- Leads 5.4 W from a motor drive board to the motor's end shield inside a robot joint.
- Datum: the shield's flat back, z = 0, and the joint's axis.
- The board's back lies at z = 32. Its hot strip, 14 by 50 mm, is centred at x = −19.5. A soft pad, 1 mm thick, 5 W/mK, goes between and wants 0.3 mm of squeeze.
- Motor terminal pins stand 3 mm out of the board round x = −31, over 12 by 4 mm.
- In the way: a brake 66 mm across up to z = 17, an encoder 63 mm across up to z = 28.6, and a turning hub 23 mm across up to z = 30.2.
- 5 mm hexagon posts stand at x = −24.6, y = ±29.3. Motor leads pass outside radius 45.
- The shield has M3 threads at radius 38.5, at 165° and 195°.
- 1,200 a year.

The heat must go round the brake, so the piece is a curved wall beside it with a deck over the encoder. Aluminium 6061 conducts well and mills easily. It stays bare, since a coating would only add resistance.

It is 31.3 mm high, which leaves 0.7 mm for the 1 mm pad. The deck is 2 mm thick and clears the encoder by 0.7 mm. It ends at x = −12, 0.5 mm from the turning hub. The wall runs from radius 34, 1 mm off the brake, to 43. At 51 mm wide it carries the pad and passes between the posts.

Pad, deck and wall come to about 0.2 + 0.9 + 0.4 = 1.5 K/W, so 8 K at 5.4 W, contacts not counted.

A slot of 15 by 7 mm, 4 mm deep, keeps the terminal's pins clear. Two M3 screws go down through the wall, their heads sunk 12.3 mm so that a 25 mm screw reaches the shield.

The part in CadQuery (millimetres):

```python
"""Heat bridge. It stands on the end shield beside the brake, and leads the power stage's heat from the gap pad on its deck into the shield.
Here the shield's back lies at z = -33 and the deck points toward -z, down to z = -64.3: a height h in the brief is z = -33 - h."""

from math import cos, radians, sin
import cadquery as cq

CLEAR = {2: 2.4, 3: 3.4, 4: 4.5, 5: 5.5, 6: 6.6, 8: 9}
COUNTERBORE = {2: 5, 3: 6, 4: 7.5, 5: 9.5, 6: 11}
SHIELD_THICK = 8
BRIDGE_R, BRIDGE_WIDTH, BRIDGE_EDGE, BRIDGE_DECK, BRIDGE_CORNER = 34, 51, -12, 2, 2  # heat bridge: inside of its wall, and its deck under the transistors
BRIDGE_SCREWS, BRIDGE_SCREW, BRIDGE_GRIP, BRIDGE_WINDOW = (38.5, (165, 195)), (3, 25), 19, (15, 7, 4)
GAP_PAD = (14, 50, 1)
GAP_PAD_SQUEEZE = 0.3
TERMINAL_INSET = 12


class Large:
    """J1 to J3."""
    sleeve_end = -25
    post, board_r = 32, 43


def polar(r, angle):
    return r * cos(radians(angle)), r * sin(radians(angle))


bridge_height = Large.post - GAP_PAD[2] + GAP_PAD_SQUEEZE
top = Large.sleeve_end - SHIELD_THICK - bridge_height


def bridge_outline():
    block = (
        cq.Workplane("XY", origin=(BRIDGE_EDGE, 0, top))
        .box(Large.board_r, BRIDGE_WIDTH, bridge_height, centered=(False, True, False))
        .translate((-Large.board_r, 0, 0))
    )
    return (
        cq.Workplane("XY", origin=(0, 0, top))
        .circle(Large.board_r)
        .extrude(bridge_height)
        .intersect(block)
        .edges("|Z")
        .fillet(BRIDGE_CORNER)
    )


def bridge_window():
    """The motor terminal's pins stand in it."""
    length, width, depth = BRIDGE_WINDOW
    return (
        cq.Workplane("XY", origin=(TERMINAL_INSET - Large.board_r, 0, top))
        .slot2D(length, width, 90)
        .extrude(depth)
    )


inside = cq.Workplane("XY", origin=(0, 0, top + BRIDGE_DECK)).circle(BRIDGE_R).extrude(bridge_height)
part = bridge_outline().cut(inside).cut(bridge_window())

screws_r, screw_angles = BRIDGE_SCREWS
size = BRIDGE_SCREW[0]
result = (
    part.copyWorkplane(cq.Workplane(cq.Plane(origin=(0, 0, top), xDir=(1, 0, 0), normal=(0, 0, -1))))
    .pushPoints([polar(screws_r, a) for a in screw_angles])
    .cboreHole(CLEAR[size], COUNTERBORE[size], bridge_height - BRIDGE_GRIP, Large.post)
)
```
